- Carries a rover's sensor mast and, behind it, a short sliding post with a ground sensor.
- Datum: deck top over the rear axle, on the rover's centre line; x rearward, y right, z up.
- Mast: 6.35 mm dowel, 533 mm long, upright at x 44, y 46, its lower end at z 49.
- Post: 6.35 mm dowel at x 56, y 46, normally from z 0 to 116. It must slide 30 mm down and clamp by hand.
- The deck ends at x 36.5. It offers M3 screws from below at x ±28, y 50, and a slot 10.4 x 14.9 mm centred at x 14, y 45.25.
- A logger box fills the deck up to y 31.5. A clamp on the mast can come down to z 108.
- Two 2.4 mm sensor leads climb from the deck to the mast and need tying.
- Load: a 50 N sideways push from a hand at x 39, z 77.
- Outdoors, sun. 40 a year.

A fin 14.5 mm thick rises from a foot on the deck and leans back over its end to reach both dowels. The push stresses it most just above the flare at the foot, where a tie slot leaves about 30.6 mm of its length: 50 x 49 / 1,072 = 2.3 MPa in bending. Printed in PETG on its flat side, it carries that along the layers.

The mast stands in a 14 mm deep socket and passes through a lug above, 43 mm from bottom to top. That keeps the lean from the 0.35 mm bore play to about 4 mm at the tip. The post runs only through the lug, so it can be drawn out downward. A thumb screw in a threaded insert pinches each dowel.

The foot is 23 mm wide, and a flare stiffens its outer side. A tenon in the deck's slot takes the sideways force. The two screws still see about 175 N each, so the pull-out of their inserts must be tested. Four slots along the front edge take cable ties. The lowest starts 1.1 mm above the flare: 5.4 mm further down the edge, the flare would cover its outer mouth, all but a 0.7 mm corner.

The part in FreeCAD (millimetres):

```python
"""Mast bracket. The origin is on the ground under the rover's middle axle; the brief's datum lies at x 100, y 0, z 89."""

import FreeCAD as App
import Part
from FreeCAD import Vector

PITCH = 100  # axle to axle
REAR = PITCH
LEAD_IN = 0.5
DOWEL_BORE = 6.7
M4_CLEAR = 4.5
INSERT_M3 = 4
INSERT_HOLE_L = 6.6
INSERT_M4 = 5
INSERT_M4_L = 4
TIE_SLOT = (2, 3.5)
DECK_L = 73
DECK_Z = 89
MAST_X = 144
MAST_Y = 46
MAST_Z = 138
POST_X = 156
FIN_Y, FIN_T, FOOT_W, FOOT_H, FLARE_H = 38, 14.5, 23, 8, 18
FIN_EDGE = ((72, DECK_Z + FOOT_H), (101, 145), (138, 181))  # arc of the front edge
FIN_BACK = ((131, 136), (115, 117), (119, DECK_Z + FOOT_H))
LUG_TOP, LUG_Z, LUG_X, THROAT_X, SEAT_TOP, SEAT_Z, SEAT_X = FIN_EDGE[2][1], 166, 162.5, 139, 152, FIN_BACK[0][1], 150
MAST_PINCH_Z, POST_PINCH_Z = 144.5, 173.5
FOOT_SCREW_X, FOOT_SCREW_Y, TENON_X, TENON_L, TENON_H = 28, 50, 14, 10, 3
FIN_TIES, FIN_TIE_REACH = (0.27, 0.42, 0.6, 0.76), 8  # along the front edge; the lowest keeps clear of the flare
Y, Z = Vector(0, 1, 0), Vector(0, 0, 1)


def points(profile, y=FIN_Y):
    """The x, z pairs of a profile as points at y."""
    return [Vector(x, y, z) for x, z in profile]


def edges_along_y(shape):
    """The edges that run across the bracket's thickness."""
    return [e for e in shape.Edges if e.BoundBox.YLength > 1]


def bore(shape, origin, out, d, depth, lead=LEAD_IN):
    """A hole with a lead-in, into the face at origin that looks along out."""
    shape = shape.cut(Part.makeCylinder(d / 2, depth, origin, -out))
    if lead:
        shape = shape.cut(Part.makeCone(d / 2 + lead, d / 2, lead, origin, -out))
    return shape


def pinch(shape, origin, out, depth, insert_l=INSERT_M4_L):
    """Seat of a thumb screw's insert, and the way on to the dowel."""
    shape = bore(shape, origin, out, INSERT_M4, insert_l + 0.4, 0.3)
    return bore(shape, origin, out, M4_CLEAR, depth, 0)


def fin_place(t, off=0.0, y=FIN_Y + FIN_T / 2):
    """A place on the bracket's front edge: z along the edge, x away from it."""
    edge = Part.Arc(*points(FIN_EDGE, y)).toShape()
    u = edge.FirstParameter + t * (edge.LastParameter - edge.FirstParameter)
    along = edge.tangentAt(u)
    out = along.cross(Y)
    return App.Placement(edge.valueAt(u) + out * off, App.Rotation(out, -Y, along, "ZXY"))


foot_top = DECK_Z + FOOT_H

outline = Part.Wire([
    Part.Arc(*points(FIN_EDGE)).toShape(),
    Part.makePolygon(points([FIN_EDGE[2], (LUG_X, LUG_TOP), (LUG_X, LUG_Z), (THROAT_X, LUG_Z), (THROAT_X, SEAT_TOP), (SEAT_X, SEAT_TOP), (SEAT_X, SEAT_Z), FIN_BACK[0]])),
    Part.Arc(*points(FIN_BACK)).toShape(),
    Part.makePolygon(points([FIN_BACK[2], FIN_EDGE[0]])),
])
fin = Part.Face(outline).extrude(Y * FIN_T)
fin = fin.makeFillet(1.5, [e for e in edges_along_y(fin) if e.CenterOfMass.x > THROAT_X - 0.1])

foot = Part.makeBox(DECK_L, FOOT_W, FOOT_H, Vector(REAR - DECK_L / 2, FIN_Y, DECK_Z))
foot = foot.makeFillet(2, [e for e in edges_along_y(foot) if e.CenterOfMass.z > foot_top - 0.1])

# the fin flares into the foot
flare_x = FIN_EDGE[0][0] + 11
flare = Part.Face(Part.makePolygon([
    Vector(flare_x, FIN_Y + FIN_T, foot_top),
    Vector(flare_x, FIN_Y + FOOT_W, foot_top),
    Vector(flare_x, FIN_Y + FIN_T, foot_top + FLARE_H),
    Vector(flare_x, FIN_Y + FIN_T, foot_top),
])).extrude(Vector(FIN_BACK[1][0] - FIN_EDGE[0][0] - 13, 0, 0))

tenon = Part.makeBox(TENON_L, FIN_T, TENON_H, Vector(REAR + TENON_X - TENON_L / 2, FIN_Y, DECK_Z - TENON_H))
tenon = tenon.makeChamfer(LEAD_IN, [e for e in edges_along_y(tenon) if e.CenterOfMass.z < DECK_Z - TENON_H + 0.1])

part = fin.multiFuse([foot, flare, tenon]).removeSplitter()

part = bore(part, Vector(MAST_X, MAST_Y, LUG_TOP), Z, DOWEL_BORE, LUG_TOP - LUG_Z)
part = bore(part, Vector(MAST_X, MAST_Y, SEAT_TOP), Z, DOWEL_BORE, SEAT_TOP - MAST_Z)
part = bore(part, Vector(POST_X, MAST_Y, LUG_Z), -Z, DOWEL_BORE, LUG_TOP - LUG_Z)
part = pinch(part, Vector(MAST_X, FIN_Y, MAST_PINCH_Z), -Y, MAST_Y - FIN_Y)
part = pinch(part, Vector(POST_X, FIN_Y, POST_PINCH_Z), -Y, MAST_Y - FIN_Y)
for end in (-1, 1):
    part = bore(part, Vector(REAR + end * FOOT_SCREW_X, FOOT_SCREW_Y, DECK_Z), -Z, INSERT_M3, INSERT_HOLE_L, 0.3)
for t in FIN_TIES:
    slot = Part.makeBox(TIE_SLOT[0], FIN_T, TIE_SLOT[1], Vector(-TIE_SLOT[0] / 2, -FIN_T / 2, -TIE_SLOT[1] / 2))
    slot.Placement = fin_place(t, -FIN_TIE_REACH - TIE_SLOT[0] / 2)
    part = part.cut(slot)

result = part
Part.show(result)
```
